Something on a grader's steering arm has to end the wheel's turn, by meeting the knuckle, when the arm has swung 50° inboard. There are two arms per axle, so 600 a year.

Datum: the steering pin's axis with the wheel straight ahead. The knuckle's web has its flat rear face 19 mm behind the axis and spans from 87 to 171 mm inboard. The arm is 32 mm plate of 42CrMo4 and runs backward from the spindle, to which it is welded 50 mm behind the axis; both are hardened and tempered to 30 HRC after welding. The seam is bevelled and reaches 65 mm back on the arm's top; keep clear of that seam. Between 70 and 115 mm back, the arm's inner edge is 30 to 36 mm inboard and its outer edge about 48 mm outboard. The jaw above passes 15 mm over the arm's top face.

With both steering cylinders at full pressure and no help from the tyres, the contact takes about 48 kN.

A flat pad on a flat face spreads the blow, so I draw the stop in the locked position. At 50° its edge lies flush on the web's rear face, from 90 to 122 mm inboard of the steering pin. Turning that shape back by 50° gives the outline on the arm.

It is 12.7 mm S355 plate, plasma cut and welded flat on the arm's top, which leaves more than 2 mm under the jaw. The arm's 42CrMo4 cracks beside a cold weld, so it is preheated to about 300 °C, and the stop goes on before arm and spindle are hardened. After the 4 mm corner radius the pad is 28 mm long, so 48 kN bears on 356 mm² at 135 MPa.

The pad overhangs the arm's inner edge, but the contact force points back toward the arm and lies in the plate's plane. The body spreads across the arm to give the weld length. Its front edge stops 70 mm behind the pin, only 5 mm clear of the seam at the spindle. A 10 mm fillet there would run into the seam, so leave the front edge unwelded. The outer and rear edges still give about 90 mm on the arm, but both lie on the side away from the pad, and the force runs 6 mm above them: its 300 Nm would lift the pad's side and open these welds at the root. So a third 10 mm fillet goes under the overhang, along the arm's inner edge, for 40 mm from 85 mm behind the pin, where it stays clear of the web. 48 kN on 130 mm of 7 mm throat is about 53 MPa, and below 100 MPa at the worst end with the twist and the lift, where S355 allows about 240.

CAD program (CadQuery, mm):

```python
"""Steering stop."""

from math import atan2, cos, degrees, radians, sin
import cadquery as cq

T12 = 12.7
T38 = 38.1
STEER = 50
LOCK_R, LOCK_PAD, LOCK_BACK = 28, (90, 122), -70  # the stop's flat lies on the web so far from the kingpin; its front edge stands 5 mm off the arm's seam


def polar(r, angle):
    return r * cos(radians(angle)), r * sin(radians(angle))


def at_lock(x, y):
    x, y = x - T38 / 2, -y
    c, s = polar(1, -STEER)
    return x * c - y * s, x * s + y * c


def on_round(angle):
    """A point on the stop's round end."""
    x, y = polar(LOCK_R, angle)
    return centre[0] + x, centre[1] + y


(first, last), centre = LOCK_PAD, at_lock(-LOCK_R - 1, LOCK_PAD[1] - LOCK_R)
flank, heel, toe, pad = on_round(120), at_lock(-LOCK_R - 1, last), at_lock(0, last), at_lock(0, first)

# the flank's line cuts the round twice; the outline leaves it at the crossing nearer the front edge
slope = degrees(atan2(22 - flank[1], LOCK_BACK - flank[0]))
shoulder = on_round(2 * (slope + 90) - 120)

result = (
    cq.Workplane("XY")
    .moveTo(LOCK_BACK, 22)
    .lineTo(*shoulder)
    .threePointArc(on_round(180), heel)
    .lineTo(*toe)
    .lineTo(*pad)
    .lineTo(LOCK_BACK, -28)
    .close()
    .extrude(T12 / 2, both=True)
    .edges(cq.selectors.NearestToPointSelector((*toe, 0)))
    .fillet(4)
)
```
